Needed: 4,000 hubs a year, each joining a gearmotor shaft to a rubber tyre on a small indoor robot. Distances run inboard from the shaft's tip.
- Shaft: 3 mm, and 2.5 mm across its one flat, which is 8 mm long from the tip.
- The gearbox bush ends at 8.9 mm. From 9.5 mm inboard, the gearbox and its holder fill a radius of 9.4 mm about the shaft.
- The deck's edge is at 17 mm.
- Tyre: its inner seat is 34.2 mm in diameter unstretched, centred at 5.9 mm, between two sloped ledges 1 mm high, 7.2 mm apart at the foot and 8.2 mm at the top. Outside the seat its bore narrows to 27 mm.
- Torque up to 0.037 N m, both ways; wheel load 1 N.
- It goes on by hand with less than 80 N, without glue or screws, and runs without play.
- A reflective sensor on the deck's edge reads the inboard side at 12 mm radius and needs at least 10 counts a turn.

The shaft's flat can carry the torque, so the bore only has to remove play. It is a 3.1 mm D. Two crush ribs opposite the flat, 0.1 mm tight each, press flat against flat, and a 1 mm slit between them lets the boss spring. I expect about 65 N to push it on, to be tested. The ribs end 3.4 mm short of the boss's inboard end, so the shaft is already guided when it meets them. The boss is 8 mm long, as the flat is.

ABS, injection moulded, suits this shape. The mould parts at a 1.2 mm flange in the middle of the tyre's seat, and twelve lugs on each side of it draft away both ways. They make a 35 mm seat, 8.2 mm wide, that stretches the tyre by 0.8 mm.

Twelve teeth stand inboard on the 12 mm radius for the sensor. Their inner faces are at 10.8 mm, 1.4 mm clear of the motor's holder. Six ribs tie boss to rim behind a shallow dished face.

The part in build123d (millimetres):

```python
"""Wheel hub."""

from math import radians, tan
from build123d import *

DRAFT = 1  # degrees, on moulded walls
SHAFT_D = 3
SHAFT_FLAT = 2.5
FLAT_L = 8
HUB_W, RIM_D, RIM_BORE, WEB_T, ROOT_R = 14.4, 27, 21.4, 3.1, 0.5
DISH_D, DISH_DEPTH, PAD_D = 22, 0.4, 6.8
BOSS_D, BOSS_L, BORE_LEAD = 7.6, FLAT_L, 0.3  # the boss stops on the end of the shaft's flat
BORE_PLAY = 0.1  # on the round of the bore
CRUSH, CRUSH_R, CRUSH_L, CRUSH_LEAD, CRUSH_ANGLE = 0.1, 0.25, 4, 1, 45  # two ribs in the bore, each 0.1 tight on the shaft
SLIT_W, SLIT_L, SLIT_R = 1, 7.3, 0.3
RIBS, RIB_T, RIB_TOP, RIB_END = 6, 1.3, 7.2, 5.6
TEETH, TOOTH_CIRCLE, TOOTH_W, TOOTH_T, TOOTH_R = 12, 24, 3.5, 2.4, 0.4
SEAT_D, SEAT_W, SEAT_Z, SEAT_CHAMFER, FLANGE_T, LUG_W = 35, 8.2, 5.9, 0.8, 1.2, 2.6  # the tyre's seat
SLOPE = tan(radians(DRAFT))
UP = (Align.CENTER, Align.CENTER, Align.MIN)


def at_height(shapes, z):
    """Those edges or faces that lie flat at the height z."""
    return shapes.filter_by(lambda shape: abs(shape.bounding_box().min.Z - z) + shape.bounding_box().size.Z < 0.01)


def d_section(diameter, across):
    """A round with one flat, on its -y side."""
    with BuildSketch(mode=Mode.PRIVATE) as section:
        Circle(diameter / 2)
        split(bisect_by=Plane.XZ.offset(across - diameter / 2), keep=Keep.BOTTOM)
    return section.sketch


def hub_face_profile():
    """Radius and height across the hub's outer face: a pad round the bore, in a shallow dish."""
    return [(0, 0), (PAD_D / 2, 0), (PAD_D / 2 + DISH_DEPTH / 2, DISH_DEPTH), (DISH_D / 2 - DISH_DEPTH, DISH_DEPTH), (DISH_D / 2, 0)]


low, high = SEAT_Z - FLANGE_T / 2, SEAT_Z + FLANGE_T / 2
rim, bore, boss, seat = RIM_D / 2, RIM_BORE / 2, BOSS_D / 2, SEAT_D / 2
with BuildPart() as hub:
    # Ribs, falling from the boss to the rim
    with BuildSketch(Plane.XY.offset(WEB_T)):
        with PolarLocations((boss + bore) / 2, RIBS):
            Rectangle(bore - boss + RIB_T, RIB_T)
    extrude(amount=RIB_TOP - WEB_T, taper=DRAFT)
    with BuildSketch(Plane.XZ):
        Polygon((boss, RIB_TOP), (rim, RIB_END), (rim, HUB_W), (0, HUB_W), (0, RIB_TOP), align=None)
    revolve(axis=Axis.Z, mode=Mode.SUBTRACT)
    # Lugs on both sides of the flange carry the tyre
    for z, way in ((low, -1), (high, 1)):
        with BuildSketch(Plane.XY.offset(z)):
            with PolarLocations(TOOTH_CIRCLE / 2, TEETH):
                Rectangle(seat - bore, LUG_W, align=(Align.MIN, Align.CENTER))
        extrude(amount=(SEAT_W - FLANGE_T) / 2, dir=(0, 0, way), taper=DRAFT)
    # Web with its dish, boss, rim and flange
    with BuildSketch(Plane.XZ):
        Polygon(*hub_face_profile(), (rim - low * SLOPE, 0), (rim, low), (seat + FLANGE_T, low), (seat + FLANGE_T, high), (bore, high),
                (bore - (high - WEB_T) * SLOPE, WEB_T), (boss + (BOSS_L - WEB_T) * SLOPE, WEB_T), (boss, BOSS_L), (0, BOSS_L), align=None)
    revolve(axis=Axis.Z)
    fillet(at_height(hub.edges(), WEB_T), ROOT_R)
    # Seat for the tyre: drafted both ways from the flange, with a lead-in at each end
    with BuildSketch(Plane.XZ):
        side = [(seat - SEAT_CHAMFER, SEAT_W / 2), (seat - SEAT_W / 2 * SLOPE, SEAT_W / 2 - SEAT_CHAMFER), (seat, FLANGE_T / 2)]
        Polygon(*[(r, SEAT_Z - z) for r, z in side], *[(r, SEAT_Z + z) for r, z in side[::-1]],
                (seat - SEAT_CHAMFER, HUB_W), (SEAT_D, HUB_W), (SEAT_D, 0), (seat - SEAT_CHAMFER, 0), align=None)
    revolve(axis=Axis.Z, mode=Mode.SUBTRACT)
    # Encoder teeth
    with BuildSketch(Plane.XY.offset(high)):
        with PolarLocations(TOOTH_CIRCLE / 2, TEETH):
            RectangleRounded(TOOTH_T, TOOTH_W, TOOTH_R + HUB_W * SLOPE)
    extrude(amount=HUB_W - high, taper=DRAFT)
    fillet(hub.edges().group_by(Axis.Z)[-1], TOOTH_R)
    # Bore for the gearmotor's 3 mm D-shaft, with a lead-in, and the slit that lets it spring
    extrude(d_section(SHAFT_D + BORE_PLAY, SHAFT_FLAT + BORE_PLAY / 2), amount=BOSS_L, mode=Mode.SUBTRACT)
    chamfer(at_height(hub.faces(), BOSS_L)[0].inner_wires()[0].edges(), BORE_LEAD)
    with BuildSketch():
        RectangleRounded(SLIT_W, SLIT_L, SLIT_R, align=(Align.CENTER, Align.MIN))
    extrude(amount=BOSS_L, taper=-DRAFT / 2, mode=Mode.SUBTRACT)
    # Crush ribs on both sides of the slit press the shaft's flat onto the bore's
    with PolarLocations(SHAFT_D / 2 - CRUSH + CRUSH_R, 2, start_angle=90 - CRUSH_ANGLE, angular_range=2 * CRUSH_ANGLE, endpoint=True):
        Cylinder(CRUSH_R, CRUSH_L, align=UP)
        with Locations((0, 0, CRUSH_L)):
            Cone(CRUSH_R, 0, CRUSH_LEAD, align=UP)

result = hub.part
```
